A servo motor's rotor needs a plate at each end of its core. The plates keep the glued magnets from creeping out endwise, and our balancer drills or mills into them. Two per motor makes 800 a year.

The plate sits on a 25 mm steel shaft, against the end of the core. Magnets lie round the core between 48 and 54 mm diameter. A glass band wound over them is 55 mm across, and the stator's bore is 56 mm. At the front the shaft's collar stands 4 mm from the core, and the plate fills that gap. The rotor turns at 3,000 rpm and may reach 120 °C. The plate must not loosen on the shaft, and it must not draw field from the magnets.

Steel would bridge magnet and core at the ends and short part of the field, so the plate has to be non-magnetic. Brass is that, and it is dense: a 6 mm hole, milled flat and 3 mm deep, removes 0.7 g, or 0.4 g if it is drilled and the drill's point stops at that depth, short of core and magnets. It also turns quickly from bar, which suits 800 plain rings a year.

The outside is 54 mm, level with the magnets. It covers their ends up to its own edge break and stays 1 mm from the stator. The thickness is the 4 mm that the collar leaves.

The bore is 24.95 mm, a press of 0.05 mm on the shaft. Brass outgrows steel by about 0.02 mm on this diameter over 100 K, so some 0.03 mm of grip remains when hot. The plate is warmed to go on. All edges are broken by 0.3 mm.

The model, in build123d:

```python
"""Balancing plate."""

import math
from build123d import *

PLATE_PRESS = 0.05
CORE_D = 48
MAGNET_T = 3
END_PLATE_T = 4
MAGNET_D = CORE_D + 2 * MAGNET_T
CORE_SEAT_D = 25


def resolved(profile):
    """A profile with its corners worked out: (diameter, z, radius of the arc that ends there, positive if it turns left in the r-z plane)."""
    points, out = [Vector(p[0] / 2, p[1]) for p in profile], []
    for k, (p, here) in enumerate(zip(profile, points)):
        if len(p) == 2:
            out.append((*p, 0))
            continue
        back, on = (points[k - 1] - here).normalized(), (points[(k + 1) % len(points)] - here).normalized()
        run = -p[2] if p[2] < 0 else p[2] / math.tan(math.acos(back.dot(on)) / 2)
        a, b = here + back * run, here + on * run
        out += [(2 * a.X, a.Y, 0), (2 * b.X, b.Y, math.copysign(max(p[2], 0), on.cross(back).Z))]
    return out


def section(profile):
    """The closed half section of a turned piece."""
    points = resolved(profile)
    with BuildSketch(Plane.XZ) as half:
        with BuildLine():
            for (d0, z0, _), (d1, z1, radius) in zip(points, points[1:] + points[:1]):
                if radius:
                    RadiusArc((d0 / 2, z0), (d1 / 2, z1), -radius)
                elif math.dist((d0, z0), (d1, z1)) > 1e-6:
                    Line((d0 / 2, z0), (d1 / 2, z1))
        make_face()
    return half.sketch


def ring_profile(bore, outside, width, inner_edge, outer_edge):
    return [(bore, 0, -inner_edge), (outside, 0, -outer_edge), (outside, width, -outer_edge), (bore, width, -inner_edge)]


END_PLATE = (CORE_SEAT_D - PLATE_PRESS, MAGNET_D, END_PLATE_T, 0.3, 0.3)

with BuildPart() as plate:
    revolve(section(ring_profile(*END_PLATE)), axis=Axis.Z)

result = plate.part
```
